- Closes a service opening in the underside of a cast robot arm, and carries a small plug panel on its inner side.
- Datum: centre of the opening, which is 180 mm across. Round it lies a flat seat in a recess 238 mm across and about 5 mm deep at its centre. The x axis runs along the arm toward the wrist.
- The arm's underside is crowned, so the recess gets shallower toward both sides, and a little toward the wrist: about 4 mm is left at the screw at x = 104, y = 0 mm, about 2.5 mm at x = -52, y = ±90 mm, and about 1 mm at x = 52, y = ±90 mm, where four of the screws sit.
- The seat has six M5 threads on a 208 mm circle, the first on the x axis.
- The panel's foot is 6 mm thick, with M5 threads at x = ±32, y = -16 mm. Panel and plugs weigh about 0.5 kg.
- Nothing may stand out of the recess, screw heads included. M5 button heads are 2.75 mm high.
- A fitter lowers it overhead with bare hands.
- Quantity: 20 a year.

A flat disc is enough, because the load is only half a kilogram of plugs. It is laser-cut from 2 mm DC01 sheet with all its holes, so it needs no tool and no second drilling.

The diameter is 232 mm. That covers the seat and leaves about 3 mm all round in the cast recess. Plate and button heads together take 2 + 2.75 = 4.75 mm, and for six of the eight heads the brief's recess is too shallow. They would stand out by about 2 mm at x = -52, nearly 4 mm at x = 52 and about 0.5 mm at x = 32 and x = 104, and so would the plate's edges at both sides, by 2 to 3 mm. So the arm's designer is asked to sink the seat 6 mm deeper before the arm is cast, and to move the boss behind it in by the same 6 mm. The shallowest heads, at x = 52, then have 1 + 6 = 7 mm and lie about 2 mm inside the recess, and the plate's edges at least 3 mm. The hatch itself is the same for either depth. The model shows only the hatch, and the arm doesn't have either change yet; until it does, heads and edges stand out, and that need of the brief is missed.

Six 5.5 mm holes take the seat's screws. Two more, 64 mm apart and 16 mm off centre, hold the panel from outside, so hatch and plugs come down as one. Tumbling takes the burrs off the edge that the fitter holds, and paint protects the steel.

CAD program (FreeCAD, mm):

```python
"""Forearm hatch, drawn with its outer face up; in use that face looks down. z = 0 lies on the seat."""

import math
import FreeCAD as App
import Part
from FreeCAD import Vector

M5_CLEAR = 5.5


def ring(radius, count):
    turns = [math.radians(k * 360 / count) for k in range(count)]
    return [Vector(radius * math.cos(a), radius * math.sin(a), 0) for a in turns]


BELLY_PLATE_R = 116
BELLY_PLATE = 2
BELLY_HOLES = ring(104, 6)
HATCH_PANEL_SCREWS = [Vector(16, -32, 0), Vector(16, 32, 0)]    # place along and up the panel's outer face
HATCH_PANEL_AT = App.Rotation(Vector(0, 0, 1), 90) * App.Rotation(Vector(0, 1, 0), 180)       # under the plate as drawn; its plugs look to +y
HATCH_HOLES = [HATCH_PANEL_AT.multVec(p) for p in HATCH_PANEL_SCREWS]


def drill(piece, points, diameter):
    """Cuts a pattern of through holes into the plate."""
    tools = [Part.makeCylinder(diameter / 2, BELLY_PLATE + 2, Vector(p.x, p.y, -1)) for p in points]
    return piece.cut(tools)


plate = Part.makeCylinder(BELLY_PLATE_R, BELLY_PLATE)
result = drill(plate, BELLY_HOLES + HATCH_HOLES, M5_CLEAR)
Part.show(result)
```
